When a walking robot points its foot fully, the plate behind the ankle swings up against the rear edge of a shin plate. A soft stop is wanted there, on an edge 8 mm wide, with its middle 62 mm from the ankle axis, measured along the edge. Normally the controller halts the foot as it touches. A runaway drive could press with 103 N m, or about 1,670 N at that distance. The ankle motor is in the way too: the swinging plate would strike its case while still about 4 mm short of the shin plate's edge. The robot works in a dry room and needs two stops a year.

The stop should take the knock out of a touch that the controller has already slowed. A small rubber block does that. It is cut from 6 mm sheet, since two pieces don't justify a mould, and glued to a metal land on the plate's edge.

It is 8 mm wide, like the edge, so nothing overhangs to peel. The 20 mm length gives 160 mm² of rubber and a fair glue area. The corners have a 1 mm radius.

It can't hold a runaway drive. Even spread over the whole face, 1,670 N is 10 MPa, which would crush the block. After about 2 mm of squeeze the swinging plate would strike the ankle motor, before the metal behind the block could take the load. I can't accept that, since a runaway is just the case in which the controller doesn't halt the foot. So I ask the shin plate's designer for a metal land on its edge, 8 mm high and as long and wide as the block, which is glued on top. The motor is struck about 4 mm short of the edge, so the land stops a level foot with some 4 mm to spare. A 5 mm land would leave only 1 mm, and the swinging plate's sloping top bears on a corner of the land, which would dent. The controller must halt the foot about 8° sooner than it would without the land. Two leads cross the edge just there, and have to be led round above the land. The model below is the rubber block alone, since the land is part of the shin plate.

The land doesn't cover every case. The foot also rolls, and as its inner side dips, the swinging plate drops at the land and rises at the motor. At about 6° nothing is left to spare, and the foot can dip by 25°. A land for that would be some 27 mm high, and would cost more than half of the foot's pointing. I leave the choice to the lead engineer: a separate metal stop that acts on the ankle's pitch alone, or a struck motor if a drive runs away with the foot rolled so far.

The part in build123d (millimetres):

```python
"""Ankle buffer. The pointed foot lands on it with its rear plate.

The origin is the middle of the glued face, not the ankle axis; y runs along the plate's edge, and z away from it."""

import math
from build123d import *

WEB = 8  # the block's width, that of the plate's edge
ANKLE_BUFFER = (20, 6)
AXES = {"x": Vector(1, 0, 0), "y": Vector(0, 1, 0), "z": Vector(0, 0, 1)}


def sin(degrees):
    return math.sin(math.radians(degrees))


def cos(degrees):
    return math.cos(math.radians(degrees))


def polar(r, angle, centre=(0, 0)):
    return centre[0] + r * cos(angle), centre[1] + r * sin(angle)


def tangents(circles):
    """Where a line leaves each circle and meets the next, anticlockwise; a negative radius is passed on its other side."""
    runs = []
    for (x0, y0, r0), (x1, y1, r1) in zip(circles, circles[1:] + circles[:1]):
        out = math.degrees(math.atan2(y1 - y0, x1 - x0) - math.acos(max(-1, min(1, round((r0 - r1) / math.hypot(x1 - x0, y1 - y0), 12)))))
        runs.append((polar(r0, out, (x0, y0)), polar(r1, out, (x1, y1)), out))
    return runs


def wrapped(*circles):
    """The face inside a band laid round circles (u, v, radius)."""
    runs, edges = tangents(list(circles)), []
    for (x, y, r), (_, arrive, a0), (leave, end, a1) in zip(circles, runs[-1:] + runs, runs):
        if r:
            sweep = (a1 - a0) % 360 if r > 0 else -((a0 - a1) % 360)
            edges.append(Edge.make_three_point_arc(arrive, polar(r, a0 + sweep / 2, (x, y)), leave))
        if math.dist(leave, end) > 1e-4:
            edges.append(Edge.make_line(leave, end))
    return Face(Wire(edges))


def moved_in(points, by):
    """The corners of an anticlockwise polygon whose sides have moved inward; by: one size, or one for each corner."""
    corners = []
    for k, (a, b, c) in enumerate(zip(points[-1:] + points, points, points[1:] + points[:1])):
        n0, n1 = (Vector(p[1] - q[1], q[0] - p[0]).normalized() for p, q in ((a, b), (b, c)))
        shift = (n0 + n1) * ((by[k] if isinstance(by, list) else by) / (1 + n0.dot(n1)))
        corners.append((b[0] + shift.X, b[1] + shift.Y))
    return corners


def polygon(points, radius=0):
    """An anticlockwise polygon with rounded corners; a third number is that corner's own radius."""
    points, radii = list(points), []
    for a, b, c in zip(points[-1:] + points, points, points[1:] + points[:1]):
        left = (b[0] - a[0]) * (c[1] - b[1]) - (b[1] - a[1]) * (c[0] - b[0])
        radii.append(math.copysign(b[2] if len(b) > 2 else radius, left))
    return wrapped(*[(*centre, r) for centre, r in zip(moved_in(points, radii), radii)])


def box(u0, u1, v0, v1, radius=0):
    return polygon([(u0, v0), (u1, v0), (u1, v1), (u0, v1)], radius)


def pad(axis, w0, w1, *faces, mode=Mode.ADD):
    """Extrudes sketches from w0 to w1 along the axis."""
    plane = {"x": Plane.YZ.offset(w0), "y": Plane.XZ.offset(-w0), "z": Plane.XY.offset(w0)}[axis]
    extrude([plane * face for face in faces], abs(w1 - w0), dir=AXES[axis] * math.copysign(1, w1 - w0), mode=mode)


long, thick = ANKLE_BUFFER
with BuildPart() as buffer:
    pad("z", 0, thick, box(-WEB / 2, WEB / 2, -long / 2, long / 2, 1))

result = buffer.part
```
